Anglers change propellers on the beach, so one piece should stay with each propeller and fasten it to the motor. This one serves the rotors that turn clockwise seen from above.
- Propeller root: glass-filled nylon, 22 mm across and 6 mm thick, with a 7.98 mm bore. The piece stays fast in it, and the two are balanced together.
- Motor shaft, under the root: 316 stainless steel, flat top, a counterbore 6.5 mm wide and 2.3 mm deep, then an M6 left-hand thread down to 11 mm.
- The propeller must run true to the counterbore.
- Tightened by hand, with a 16 mm spanner to free it.
- It carries 26 N of lift and 0.55 N m, at up to 7,000 rpm, in salt spray.
- Yearly need: 6,000.

Small, round and spinning: I turn it from 6061-T6, mill two flats 16 mm apart for the spanner, and anodise it. The anodising wears off the thread, and bare aluminium in a stainless shaft corrodes and seizes in salt water. So I specify waterproof grease on the stud, when it is first fitted and at every change of propeller.

The 21 mm head, 2 mm thick, covers about four fifths of the root and spreads the lift over the nylon. A knurled shank, 8.2 mm over its crests, presses into the 7.98 mm bore. It is 5.6 mm long in a 6 mm root, so the head clamps the propeller before the shank can touch the motor shaft. The knurl bites 0.11 mm a side. At 8 mm it would grip by only 0.02 mm in all, and wet nylon grows by some 0.3%, or 0.024 mm on this bore, so the piece would come loose.

Threads centre badly, so a plain 6.48 mm pilot enters the counterbore by 2 mm with 0.02 mm of play. The M6 stud below has 6 mm of thread. It is left-handed because the propeller's drag then screws it tighter.

The weakest section is the 4.6 mm relief above the thread. There 0.55 N m gives 29 MPa in shear. The clamping force that it screws up, about 460 N dry and 610 N greased, adds up to 37 MPa of tension, and the lift under 2.

The model, in build123d:

```python
"""Left-hand hub cap. Its knurled shank is pressed through the propeller's root, and its pilot centres it in the shaft; the M6 stud is left-handed. It points down from the underside of the head at z = 0, which lies 6 mm above the shaft's top."""

from build123d import *

EDGE = 0.4
STUD_D = 6  # M6 left-hand, greased at every fitting
STUD_PILOT = 6.5
STUD_PILOT_PLAY = 0.02
PROP_ROOT_T = 6
CAP_D, CAP_FLATS, CAP_T = 21, 16, 2
CAP_SHANK_D, CAP_SHANK, CAP_RELIEF = 8.2, PROP_ROOT_T - 0.4, (4.6, 1.5)  # the shank is measured over the crests of its knurl
CAP_PILOT, CAP_TIP = PROP_ROOT_T + 2, PROP_ROOT_T + 9.5  # where its pilot and its stud end, under its head

shank, guide, stud, (relief_d, relief) = CAP_SHANK_D / 2, (STUD_PILOT - STUD_PILOT_PLAY) / 2, STUD_D / 2, CAP_RELIEF
with BuildPart() as cap:
    with BuildSketch(Plane.XZ):
        Polygon((0, CAP_T), (CAP_D / 2 - EDGE, CAP_T), (CAP_D / 2, CAP_T - EDGE), (CAP_D / 2, 0), (shank, 0), (shank, EDGE - CAP_SHANK),
                (shank - EDGE, -CAP_SHANK), (guide, -CAP_SHANK), (guide, EDGE / 2 - CAP_PILOT), (guide - EDGE / 2, -CAP_PILOT), (relief_d / 2, -CAP_PILOT),
                (relief_d / 2, -CAP_PILOT - relief), (stud, -CAP_PILOT - relief), (stud, 0.7 - CAP_TIP), (stud - 0.7, -CAP_TIP), (0, -CAP_TIP), align=None)
    revolve(axis=Axis.Z)
    Box(2 * CAP_D, CAP_FLATS, 4 * CAP_D, mode=Mode.INTERSECT)

result = cap.part
```
